Please design a pin for two places in a toy grabber; 100,000 a year.

Datum: the plane between the first and second of three layers, each 7.8 mm thick at 8 mm pitch. All bores are 4.0 mm, with a recess 5.1 mm wide and 0.9 mm deep at both faces. Each mouth also has two notches on opposite sides, 1.6 mm wide and 2.6 mm deep from the face.

Place one: a lever in the middle layer swings 75° on the pin while the outer layers stand still. A child's hardest squeeze puts 77 N on it there.

Place two: the middle layer is empty, and a 0.5 mm polyester cord slides round the pin, loading it with up to 33 N at each squeeze.

Expect 5,000 squeezes, dry. It goes in by thumb, must not creep out sideways, and has to come apart by hand.

Both places want the same thing: a smooth, unbroken middle. The shank is 3.8 mm, giving the lever 0.2 mm of play, with no friction ribs and no lips or slits in the middle layer. Acetal slides dry and springs well enough for snap ends.

The section is a tube, whose bore tapers from 1.8 mm at the tips to about 1.5 mm in the middle layer. Taken at 1.8 mm, to be safe, it has 5.1 mm³ in bending. With 77 N spread over the lever and carried at the middles of the outer layers, the stress is 77 / 2 × 6 / 5.1 = 45 MPa, against about 65 at yield. The cord gives about 25 MPa, which matters more because it comes at every squeeze.

A collar 4.9 mm wide and 1.6 mm long sits at the datum plane, in the recess of each layer that is there, and with the lips fixes the pin endways. Each end has a 5.5 mm slit and lips 4.6 mm across, sloped at 45° so that they pull out. A lip spans the whole half of its leg, so it catches beside the notches however the pin is turned.

Two core pins in the injection mould form the bore. The gate is sunk in a flat on the collar.

The model, in CadQuery:

```python
"""Pivot pin."""

import math
import cadquery as cq

PITCH = 8.0
PLAY = 0.2
HOLE_DRAFT = 0.6
BORE_D = 4.0
GATE_SINK = 0.5
PIN_D, PIN_BORE = BORE_D - PLAY, 1.8
PIN_SHORTFALL = 0.15  # a pin ends this far short of a whole pitch, so 0.05 mm inside the face of its last layer
COLLAR_D, COLLAR_LENGTH = 4.9, 1.6
LIP_RISE = 0.3  # a lip is a disc of the bore's size, set so far out: its leg closes by as much
LIP_SLOPE, LIP_LAND, LIP_LEAD = 0.5, 0.2, 0.6  # the back slopes at 45 degrees, so that a hand can pull the kit apart
SLIT_WIDTH = 1.2
FIRM_SLIT = 5.5  # 3.1% strain while the lips pass the bore, and they hold 24 N an end


def lip(back, lead):
    """A disc of the bore's size along Z: its land ends at the origin, with a ramp so long behind it and one before it."""
    edge, narrow = BORE_D / 2, BORE_D / 2 - LIP_SLOPE
    return (
        cq.Workplane("XZ")
        .polyline([(0, -LIP_LAND - back), (narrow, -LIP_LAND - back), (edge, -LIP_LAND), (edge, 0), (narrow, lead), (0, lead)])
        .close()
        .revolve(360, (0, 0, 0), (0, 1, 0))
    )


def peg(layers, slit):
    """A pin's slit end, solid, along Z, with two lips at its tip."""
    tip = layers * PITCH - PIN_SHORTFALL
    disc = lip(LIP_SLOPE, LIP_LEAD)
    slot = cq.Workplane("XZ", origin=(0, 0, tip)).slot2D(2 * slit, SLIT_WIDTH, 90).extrude(PIN_D, both=True)
    return (
        cq.Workplane("XY")
        .circle(PIN_D / 2)
        .extrude(tip - LIP_LEAD)
        .union(disc.translate((LIP_RISE, 0, tip - LIP_LEAD)))
        .union(disc.translate((-LIP_RISE, 0, tip - LIP_LEAD)))
        .cut(slot)
    )


def pin_bore(layers):
    """The tapered room inside a peg, from the collar's middle to its tip."""
    length = layers * PITCH
    root_r = PIN_BORE / 2 - length * math.tan(math.radians(HOLE_DRAFT))
    return cq.Workplane(obj=cq.Solid.makeCone(root_r, PIN_BORE / 2, length))


far_layers = 2

ends = [(turn, peg(layers, FIRM_SLIT), pin_bore(layers)) for turn, layers in ((0, 1), (180, far_layers))]

part = (
    cq.Workplane("XY")
    .cylinder(COLLAR_LENGTH, COLLAR_D / 2)
    .cut(cq.Workplane("XY").box(2 * GATE_SINK, COLLAR_D, COLLAR_LENGTH).translate((COLLAR_D / 2, 0, 0)))
)
for turn, shank, bore in ends:
    part = part.union(shank.rotate((0, 0, 0), (1, 0, 0), turn))
for turn, shank, bore in ends:
    part = part.cut(bore.rotate((0, 0, 0), (1, 0, 0), turn))

result = part
```
